The first axis of a welding robot has a hollow reducer with its motor to one side. This gear passes the motor's torque to the reducer's input, and cables run up through its middle.

- Datum: the top face of the reducer's input and its axis.
- Input: 100 mm outside diameter, 70 mm bore, six M5 threads on an 85 mm circle.
- Mating pinion: module 1.5, 30 teeth, 20° pressure angle, axis 112.5 mm away, teeth from 17 to 37 mm above the datum.
- A fixed tube of 65 mm diameter stands in the centre and must not be touched.
- Peak torque 67 N m, reversing; up to 890 rpm.
- Room: 94.5 mm radius, 42 mm above the datum, but only 34 mm within 52 mm of the axis, where the housing's seal boss hangs down. The reducer's case lies 6 mm below the datum. The gear runs in grease.
- Needed: 200 a year.

The centre distance fixes the teeth: 2 x 112.5 / 1.5 - 30 = 120, a 4:1 step. Peak tooth force is 67 / 0.09 = 740 N. On 18 mm of face that is about 60 MPa at the root, so wear under constant reversing decides the steel. The gear is turned and hobbed from 16MnCr5, then case-hardened, and its pilot is ground.

The pinion's teeth sit well above the input, so a 20 mm hub, 114 mm outside with an 8 mm wall, lifts the toothed rim. The 18 mm face lies inside the pinion's 20 with 1 mm to spare at each end.

A recess 100 mm across and 2 deep centres the gear on the input. Six M5 screws clamp an 8 mm web, and their heads lie inside the hub. The 70 mm bore clears the tube by 2.5 mm all round. A 156 mm recess in the top lightens the rim and leaves about 10 mm under the teeth. It also takes in the seal boss, which hangs 2 mm below the gear's top and clears the recess's floor by 6 mm.

CAD program (FreeCAD, mm):

```python
"""Centre gear. Its lower end is z = 0, 2 mm below the datum."""

import math
import FreeCAD as App
import Part
from FreeCAD import Vector

Z = Vector(0, 0, 1)
CLEAR = {3: 3.4, 4: 4.5, 5: 5.5, 6: 6.6, 8: 9, 10: 11, 12: 13.5, 16: 18}


def polar(r, degrees):
    return r * math.cos(math.radians(degrees)), r * math.sin(math.radians(degrees))


J1_GEAR_BORE = 70
J1_INPUT_D = 100
J1_INPUT_PCD = 85
MODULE = 1.5
GEAR_TEETH = 120
BACKLASH = 0.1


def gear_outline(teeth):
    """Involute teeth of 20 degrees, the first on +x."""
    pitch, alpha = MODULE * teeth / 2, math.radians(20)
    base, root, tip = pitch * math.cos(alpha), pitch - 1.25 * MODULE, pitch + MODULE

    def half_angle(r):
        a = math.acos(min(base / r, 1))
        return math.degrees((math.pi * MODULE / 2 - BACKLASH) / (2 * pitch) + math.tan(alpha) - alpha - math.tan(a) + a)

    edges = []
    for k in range(teeth):
        turn, step = 360 * k / teeth, 360 / teeth
        rise, fall = [[Vector(*polar(r, turn + side * half_angle(r)), 0) for r in (root, pitch, tip)] for side in (-1, 1)]
        following = Vector(*polar(root, turn + step - half_angle(root)), 0)
        edges += [Part.Arc(*rise).toShape(), Part.LineSegment(rise[2], fall[2]).toShape(),
                  Part.Arc(*fall[::-1]).toShape(), Part.LineSegment(fall[0], following).toShape()]
    return Part.Face(Part.Wire(edges))


GEAR_W = 18
GEAR_WEB = 10
GEAR_HUB = 20
GEAR_H = GEAR_HUB + GEAR_W
EDGE = 0.5  # chamfer of the outside corners

hub_r = 114 / 2
tip_r = MODULE * (GEAR_TEETH + 2) / 2
input_r = J1_INPUT_D / 2
bore_r = J1_GEAR_BORE / 2
well_r = 98 / 2
recess_r = 156 / 2

# Half section (r, z); the tip chamfers run on past the teeth
GEAR_PROFILE = [
    (hub_r - EDGE, 0), (hub_r, EDGE), (hub_r, GEAR_HUB),
    (tip_r - EDGE, GEAR_HUB), (tip_r + EDGE, GEAR_HUB + 2 * EDGE),
    (tip_r + EDGE, GEAR_H - 2 * EDGE), (tip_r - EDGE, GEAR_H),
    (recess_r + EDGE, GEAR_H), (recess_r, GEAR_H - EDGE), (recess_r, GEAR_HUB + GEAR_WEB),
    (well_r + EDGE, GEAR_HUB + GEAR_WEB), (well_r, GEAR_HUB + GEAR_WEB - EDGE), (well_r, GEAR_WEB),
    (bore_r + EDGE, GEAR_WEB), (bore_r, GEAR_WEB - EDGE),
    (bore_r, 2 + EDGE), (bore_r + EDGE, 2),
    (input_r, 2), (input_r, EDGE), (input_r + EDGE, 0),
]

points = [Vector(r, 0, z) for r, z in GEAR_PROFILE]
gear = Part.Face(Part.makePolygon(points + points[:1])).revolve(Vector(0, 0, 0), Z, 360)
gear.rotate(Vector(0, 0, 0), Z, 180 / GEAR_TEETH)  # the seam lies in a gap between teeth

toothed = gear_outline(GEAR_TEETH).extrude(Vector(0, 0, GEAR_H + 2))
toothed.translate(Vector(0, 0, -1))
gear = gear.common(toothed)

# Screw holes through the web
holes = [Part.makeCylinder(CLEAR[5] / 2, GEAR_HUB, Vector(*polar(J1_INPUT_PCD / 2, 360 * k / 6), 0)) for k in range(6)]
gear = gear.cut(holes)

result = gear
Part.show(result)
```
